A spray atomizer hangs below a drone's rotor on this part, which is fixed in the motor's standing spindle and also leads the liquid and wiring down. Taking the spindle's lower end as datum, its 18 mm bore runs 77 mm upward with 15 mm of free height beyond; the atomizer's sleeve, bored 22.3 mm, sits from 185 to 213 mm below, with an M4 screw from one side at 198 mm, a quarter turn clockwise from the atomizer's motor as seen from above. An 8 mm hose must come out at the bottom, while six thin leads have to leave above the sleeve, on the side where the atomizer's motor stands. The atomizer weighs about 0.4 kg; allow ten times its weight sideways, 40 N, for shaking and knocks, in chemical spray, and plan for 80,000 a year.

Hose and leads have to run inside, so this is a tube: 22.2 mm outside with a 4 mm wall, which leaves a 14.2 mm bore. I turn it from 6061-T6 and anodise it against the spray.

The top 85 mm is turned down to 17.94 mm, a close slide fit in the spindle. The shoulder stops against the spindle's lower end, and an M18 × 1 thread takes a thin nut above it. The thread starts 3 mm inside the spindle, so the nut always tightens.

The worst bending is at the shoulder: 40 N × 215 mm = 8.6 N m, or about 25 MPa in the turned neck.

The lance ends 215 mm below the spindle, 2 mm past the sleeve. A rounded slot 8 mm wide, from 127 to 167 mm down, lets the leads out before the sleeve covers the tube. The M4 hole is tapped straight into the 4 mm wall. Tumbling takes the burrs off the edges that touch hose and leads.

CAD program (FreeCAD, mm):

```python
"""Rear lance."""

import FreeCAD as App
import Part
from FreeCAD import Vector

SPIGOT_LENGTH = 8
SPINDLE_BORE = 18
SPINDLE_TOP = 69
LANCE_D = 22.225
LANCE_BORE = 14.225
REAR_LANCE = 215
LANCE_THREAD, LANCE_SLOT, LANCE_SCREW = 11, (8, 48, 88), 17  # the slot's width and ends, and the screw, from the lower end


def turned(*corners):
    """The section (r, z) revolved about z."""
    points = [Vector(x, 0, z) for x, z in corners]
    face = Part.Face(Part.makePolygon(points + points[:1]))
    return face.revolve(Vector(0, 0, 0), Vector(0, 0, 1), 360)


def lance_neck():
    """The length of a lance that passes through the spindle and its nut."""
    return SPINDLE_TOP + SPIGOT_LENGTH + 8


length = REAR_LANCE

r, neck, top, (width, low, high) = LANCE_D / 2, SPINDLE_BORE / 2, lance_neck(), LANCE_SLOT
run_out = top - LANCE_THREAD
tube = turned((LANCE_BORE / 2, -length), (r, -length), (r, 0), (neck - 0.03, 0), (neck - 0.03, run_out - 2), (neck - 0.7, run_out - 2), (neck - 0.7, run_out),
              (neck, run_out), (neck, top - 0.7), (neck - 0.7, top), (LANCE_BORE / 2, top))  # M18 x 1 at the top

half = width / 2
z0, z1 = low - length, high - length
a, b = Vector(0, -half, z0 + half), Vector(0, half, z0 + half)
c, d = Vector(0, half, z1 - half), Vector(0, -half, z1 - half)
outline = Part.Wire([
    Part.Arc(a, Vector(0, 0, z0), b).toShape(),
    Part.LineSegment(b, c).toShape(),
    Part.Arc(c, Vector(0, 0, z1), d).toShape(),
    Part.LineSegment(d, a).toShape(),
])
slot = Part.Face(outline).extrude(Vector(-r - 1, 0, 0))  # the cable leaves here

screw = Part.makeCylinder(4 / 2, 5 + 1, Vector(0, r + 1, LANCE_SCREW - length), Vector(0, -1, 0))

result = tube.cut(slot).cut(screw).removeSplitter()
Part.show(result)
```
